On a robot's wrist joint, a sleeved pin swings ±122° and meets a stop block. Cables pass right over it into the joint's hollow journal. A guard has to keep the two apart.

Datum: the joint's axis, and the forearm's outer face as z = 0.
- Sleeve: 10 mm across, 5 mm high, on a 16.5 mm radius.
- Stop block: 6 mm high, 31.2 mm wide, reaching back to x = −41.
- Turning journal: flush with z = 0, 48 mm across, 22 mm bore.
- Threads in the forearm: M3 at x = −48, y = ±9.5.
- A 4 mm gauge pin must pass at x = −16.5, y = 0, into a reamed hole in the stop block.
- A 5 mm cable bundle and a 2 mm air tube run over the guard and down the bore, which turns about them.
- A clip 10 mm wide holds the bundle on top of the guard, under the screw at y = −9.5.
- Quantity: 200 a year.

The cap and its throat would draw straight out of a plain two-part mould, but 200 a year don't repay one. It is printed in PA12 and tumbled, so the cables run on a smooth surface.

The cap is 47 mm across and 7.4 mm high with 1.2 mm walls. Inside, that leaves 0.8 mm beyond the sleeve's track and 0.2 mm over the stop block. Its round part stands 0.7 mm off the turning journal.

The throat has a 17.6 mm bore and reaches 3 mm into the journal with 0.8 mm of air round it, so cables can't touch the journal's edge. Its mouth flares like a trumpet for them to bend on. Behind the block the cap becomes a solid foot, 10 mm long, for the two M3 screws. A 4.6 mm hole lets the gauge pin through.

The screws alone don't keep the throat off the journal. They have 0.2 mm of play all round in their 3.4 mm holes, 19 mm apart, so the throat, 48 mm away, can swing 0.4 / 19 × 48 = 1.0 mm sideways, and it has only 0.8 mm. The cap's round wall swings with it, and has only 0.8 mm to the sleeve's track. The screws are therefore tightened with the gauge pin standing in the stop block. The pin has 0.3 mm all round in the guard's hole, 31.5 mm from the screws and 16.5 mm from the joint's axis, so it holds throat and wall within 0.3 + (0.2 + 0.3) / 31.5 × 16.5 = 0.6 mm of their place.

The part in FreeCAD (millimetres):

```python
"""J5 stop guard. Shuts the J5 stop and its pin's track in. The J6 leads and the air tube run over it and down its throat into the journal."""

import math
import FreeCAD as App
import Part
from FreeCAD import Vector

CLEAR = {2: 2.4, 2.5: 2.9, 3: 3.4, 4: 4.5, 5: 5.5}
DATUM = 4

WRIST_BEARING = (45, 55, 6)
WRIST_BUNDLE_D = 5
CLIP_W = 10
CLIP_EAR = 7


def clip_ear(d):
    return d / 2 + CLIP_EAR


J5_STOP_R = 16.5
J5_STOP_T = 6
GUARD_D, GUARD_W, GUARD_H, GUARD_WALL, GUARD_FOOT, GUARD_THROAT = 47, 35, 7.4, 1.2, -48, (17.6, 20.4, -3)  # the cap over that stop; its throat: bore, diameter, end
GUARD_THREADS = [(GUARD_FOOT, side * clip_ear(WRIST_BUNDLE_D)) for side in (-1, 1)]


def half_section(profile):
    """The face of (diameter, height) corners, to be revolved about Z."""
    points = [Vector(d / 2, 0, z) for d, z in profile]
    return Part.Face(Part.makePolygon(points + points[:1]))


def disc(d, z0, z1, at=(0, 0)):
    """A round pad between two heights."""
    return Part.makeCylinder(d / 2, z1 - z0, Vector(*at, z0))


def bell_mouth(d, z, way):
    """A lip that opens like a trumpet over 3 mm, for looms to bend on."""
    return [(d + wider, z + way * along) for wider, along in ((0, 0), (0, 1), (0.6, 2), (2, 2.7), (4, 3))]


def plan(wall, rear):
    """A disc with a straight-sided tail that reaches back to rear."""
    r, w = GUARD_D / 2 - wall, GUARD_W / 2 - wall
    x = -math.sqrt(r**2 - w**2)
    arc = Part.Arc(Vector(x, -w, 0), Vector(r, 0, 0), Vector(x, w, 0)).toShape()
    tail = Part.makePolygon([Vector(x, w, 0), Vector(rear, w, 0), Vector(rear, -w, 0), Vector(x, -w, 0)])
    return Part.Face(Part.Wire([arc] + tail.Edges))


def cap(wall, rear, height, bevel):
    """The plan raised to a height, with its round top edge chamfered."""
    body = plan(wall, rear).extrude(Vector(0, 0, height))
    rim = [e for e in body.Edges if isinstance(e.Curve, Part.Circle) and abs(e.CenterOfMass.z - height) < 1e-4]
    return body.makeChamfer(bevel, rim)


bore, d, end = GUARD_THROAT

hollow = cap(GUARD_WALL, GUARD_FOOT + CLIP_W / 2, GUARD_H - GUARD_WALL, 1)
hollow = hollow.fuse(disc(WRIST_BEARING[1] + 2, 0, 0.7)).removeSplitter()  # clear of the journal
hollow = hollow.cut(disc(d, 0, GUARD_H))

guard = cap(0, GUARD_FOOT - CLIP_W / 2, GUARD_H, 1.7)
guard = guard.fuse(disc(d, end, 0)).removeSplitter()
guard = guard.cut(hollow)

throat = half_section([(0, end), (bore, end), *bell_mouth(bore, GUARD_H - 3, 1)[1:], (0, GUARD_H)])
guard = guard.cut(throat.revolve(Vector(0, 0, 0), Vector(0, 0, 1), 360))

for at in GUARD_THREADS:
    guard = guard.cut(disc(CLEAR[3], 0, GUARD_H, at))
guard = guard.cut(disc(DATUM + 0.6, J5_STOP_T, GUARD_H, (-J5_STOP_R, 0)))  # the gauge pin also sets the guard while its screws are tightened

result = guard.removeSplitter()
Part.show(result)
```
